At each end of a ball screw nut, four trains of 4.762 mm balls must be lifted off the screw, turned into return bores in the nut's body, and laid back when the screw reverses. From the body's end face, the balls arrive 3.5 mm up on a 33.25 mm circle, in line with four M2.5 screws and climbing at 17°, and leave down 5.2 mm bores on a 47 mm circle at 45°; a 44 mm nose (bored 34 mm, with the ball grooves running on through its bore and a slot along each train's way out) stands 6 mm high, the tapped holes and two 3 mm timing holes (68° and 248°) lie on a 50.5 mm circle, and the screw measures 32 mm outside and 28.3 mm at the root; until it enters, the nut ships on a plain 28 mm arbor. A 41 mm felt ring and its 56.4 mm cover are clamped on top, all must pass a 58 mm bore in coolant mist, no thrust is carried, and 6,000 are needed a year.

With no thrust to carry, the cap can be plastic. Acetal slides well against steel balls and takes up little water. At 6,000 a year, moulding the four curved channels beats milling them.

The 5.2 mm channels open toward the body, so they draw from the mould, and the nose closes their inner side. A raised crown leaves 1.0 to 1.35 mm of roof over them and seats the felt. The recess is 44.1 mm wide and 6.2 mm deep, so the cap centres on the nose but rests on the end face.

Four tongues of 2.2 mm radius lie in the screw's grooves, 0.27 mm clear of the root. Their bevelled tips lift out slow balls, and their tapered backs help a screw to enter. Two 2.9 mm pegs time the channels to the balls. Pockets cored from the outer face thin the heavy sections and leave a 2 mm floor.

The model, in CadQuery:

```python
"""End cap."""

import cadquery as cq
from math import acos, atan, cos, degrees, pi, radians, sin, tan

lead = 32
starts = 4
ball_circle = 33.25
return_d = 5.2
return_circle = 47
return_at = 45  # degrees from a cap screw
tangent_run = 2  # straight on from the pick-up, so that a ball lifts off the screw's flank before it turns
lift_r = 15  # levels the path over the screw's crest
bend_r = 5.5  # down into the return bore
body_len = 49  # between the shoulders on which the caps sit
nose_d = 44  # carries the races on under each cap, and centres it
nose_h = 6
nose_root_r = 0.5
edge_break = 0.3
screw_count = 4
screw_circle = 50.5
screw_clear_d = 2.7
peg_d = 2.9
peg_h = 2.5
peg_at = 68  # degrees from a cap screw
cap_d = 57
cap_t = 7.8
mould_draft = 1
mould_r = 0.4
cap_wall = 2
pocket_w = 3.2
pocket_spans = (10, 26), (57, 80)  # degrees from a cap screw
cap_bore_d = 32.6  # 0.3 clear of the screw's lands
crown_d = 44.8  # roofs the channels, and is the wiper's seat
crown_h = 0.9
nose_play = 0.05  # a side
nose_gap = 0.2  # over the nose
channel_leg = 5
tongue_r = 2.2  # 0.25 clear of the screw's groove
tongue_from = 22  # degrees past the pick-up
tongue_rake = 35  # its tip sweeps back from the roof
tongue_bevel = 20  # the ramp on which a slow ball lands
tongue_bevel_at = 5.8  # from the pick-up along the channel
lead_in_angle = 30  # tapers the tongues' backs for the screw's end
wiper_d = 41
arbor_d = 28  # 0.3 under the screw's root
ball_r = ball_circle / 2
lead_angle = degrees(atan(lead / (pi * ball_circle)))
end_z = body_len / 2
swing = degrees(acos(ball_circle / return_circle))
race_turns = 2 - 2 * swing / 360
pickup_at = return_at - swing
pickup_z = race_turns * lead / 2
pickup_h = pickup_z - end_z
tangent_reach = ball_r * tan(radians(swing))
pickup_dir = cq.Vector(cos(radians(pickup_at)), sin(radians(pickup_at)), 0)
pickup_plane = cq.Plane(pickup_dir * ball_r, cq.Vector(-pickup_dir.y, pickup_dir.x, 0), pickup_dir)
seat_z = cap_t + crown_h
slope = tan(radians(mould_draft))


def race_path(z, angle, turn):
    """The balls' helix from the height z at that angle, on through `turn` degrees."""
    helix = cq.Wire.makeHelix(lead, lead * turn / 360, ball_r)
    return helix.moved(cq.Location(cq.Vector(0, 0, z), cq.Vector(0, 0, 1), angle))


def turning_path(z):
    """From a pick-up at the height z, out along the tangent, level over the screw's crest and down into the return bore."""
    lift = radians(lead_angle)
    return (
        cq.Workplane(pickup_plane)
        .moveTo(0, z)
        .polarLine(tangent_run, lead_angle)
        .tangentArcPoint((lift_r * sin(lift), lift_r * (1 - cos(lift))))
        .hLineTo(tangent_reach - bend_r)
        .tangentArcPoint((bend_r, -bend_r))
        .wire()
        .val()
    )


def across(path, upright=False):
    """Plane at the start of a path with x outward: square to the path, or upright through the nut's axis."""
    start = path.positionAt(0)
    normal = cq.Vector(start.y, -start.x, 0) if upright else path.tangentAt(0)
    return cq.Plane(start, cq.Vector(start.x, start.y, 0), normal)


def channel_section(plane, grow=0):
    """An arch on two legs, open toward the body."""
    r = return_d / 2 + grow
    leg = channel_leg + grow
    mouth = r + leg * slope
    return (
        cq.Workplane(plane)
        .moveTo(r, 0)
        .threePointArc((0, -r), (-r, 0))
        .lineTo(-mouth, leg)
        .lineTo(mouth, leg)
        .close()
    )


def cap_channel():
    """The roof and outer wall of one bend."""
    path = turning_path(pickup_h)
    return channel_section(across(path)).sweep(path)


def tongue_path(turn_from):
    """The screw's groove, from so many degrees past a pick-up until it has left the cap."""
    return race_path(pickup_h + lead * turn_from / 360, pickup_at + turn_from, 360 / starts - turn_from)


def beyond(plane):
    """A block on the side of a plane that its normal points to, larger than the cap."""
    return cq.Workplane(plane).rect(2 * cap_d, 2 * cap_d).extrude(cap_d)


def cap_tongue():
    """A thread that lies in the screw's groove: its bevelled tip lifts the balls out, and its tapered back starts the screw."""
    path, channel = tongue_path(tongue_from / 2), turning_path(pickup_h)
    at = tongue_bevel_at / channel.Length()
    tip = across(tongue_path(tongue_from), upright=True)
    tip_waste = beyond(tip).rotate(tip.origin, tip.origin + cq.Vector(1, 0, 0), tongue_rake)

    # the ramp widens back from the channel
    ramp_l = tongue_r * 2
    foot, along = channel.positionAt(at), channel.tangentAt(at)
    ramp_end = cq.Plane(foot, pickup_dir, along)
    ramp_start = cq.Plane(foot - along * ramp_l, pickup_dir, along)
    ramp = cq.Solid.makeLoft([
        channel_section(ramp_end).val(),
        channel_section(ramp_start, ramp_l * tan(radians(tongue_bevel))).val(),
    ])

    return (
        cq.Workplane(across(path, upright=True))
        .circle(tongue_r)
        .sweep(path, isFrenet=True)
        .cut(tip_waste)
        .cut(cq.Workplane(obj=ramp))
        .cut(beyond(cq.Plane(cq.Vector(0, 0, seat_z), cq.Vector(1, 0, 0), cq.Vector(0, 0, 1))))
    )


def pocket_section(z, width, start, end):
    """A slot along the screw circle."""
    inner, outer = (screw_circle - width) / 2, (screw_circle + width) / 2

    def polar(r, angle):
        return r * cos(radians(angle)), r * sin(radians(angle))

    middle = (start + end) / 2
    return (
        cq.Workplane("XY", origin=(0, 0, z))
        .moveTo(*polar(outer, start))
        .threePointArc(polar(outer, middle), polar(outer, end))
        .tangentArcPoint(polar(inner, end), relative=False)
        .threePointArc(polar(inner, middle), polar(inner, start))
        .tangentArcPoint(polar(outer, start), relative=False)
        .close()
        .val()
    )


def cap_pocket(start, end):
    """Cored from the outer face, between a screw and a channel."""
    floor_w = pocket_w - 2 * slope * (cap_t - cap_wall)
    pocket = cq.Solid.makeLoft(
        [pocket_section(cap_wall, floor_w, start, end), pocket_section(cap_t, pocket_w, start, end)], True
    )
    return cq.Workplane(obj=pocket).faces("<Z").edges().fillet(mould_r)


channel, tongue, pockets = cap_channel(), cap_tongue(), [cap_pocket(*span) for span in pocket_spans]
recess_r, recess_h = nose_d / 2 + nose_play, nose_h + nose_gap
rim, mouth = (cap_d / 2 - slope * cap_t, cap_t), (recess_r + slope * recess_h / 2, 0)
section = (
    cq.Sketch()
    .polygon([mouth, (cap_d / 2, 0), rim, (crown_d / 2, cap_t), (wiper_d / 2, seat_z), (cap_bore_d / 2, seat_z),
              (cap_bore_d / 2, recess_h), (recess_r, recess_h), mouth])
    .vertices(cq.selectors.NearestToPointSelector((*rim, 0)))
    .fillet(mould_r)
    .reset()
    .vertices(cq.selectors.NearestToPointSelector((*mouth, 0)))
    .chamfer(nose_root_r)
    .reset()
)
cap = cq.Workplane("XZ").placeSketch(section).revolve(360, (0, 0, 0), (0, 1, 0))

turns = [360 / starts * i for i in range(starts)]
for pocket in pockets:
    for turn in turns:
        cap = cap.cut(pocket.rotate((0, 0, 0), (0, 0, 1), turn))
for turn in turns:
    cap = cap.union(tongue.rotate((0, 0, 0), (0, 0, 1), turn))
for turn in turns:
    cap = cap.cut(channel.rotate((0, 0, 0), (0, 0, 1), turn))

cap = (
    cap.copyWorkplane(cq.Workplane("XY", origin=(0, 0, seat_z)))
    .cskHole(arbor_d, cap_bore_d + 2 * edge_break, 180 - 2 * lead_in_angle)
    .polarArray(screw_circle / 2, 0, 360, screw_count)
    .hole(screw_clear_d)
)
pegs = (
    cq.Workplane("XY")
    .polarArray(screw_circle / 2, peg_at, 360, 2)
    .circle(peg_d / 2)
    .extrude(-peg_h)
    .faces("<Z")
    .edges()
    .chamfer(edge_break)
)

result = cap.union(pegs)
```
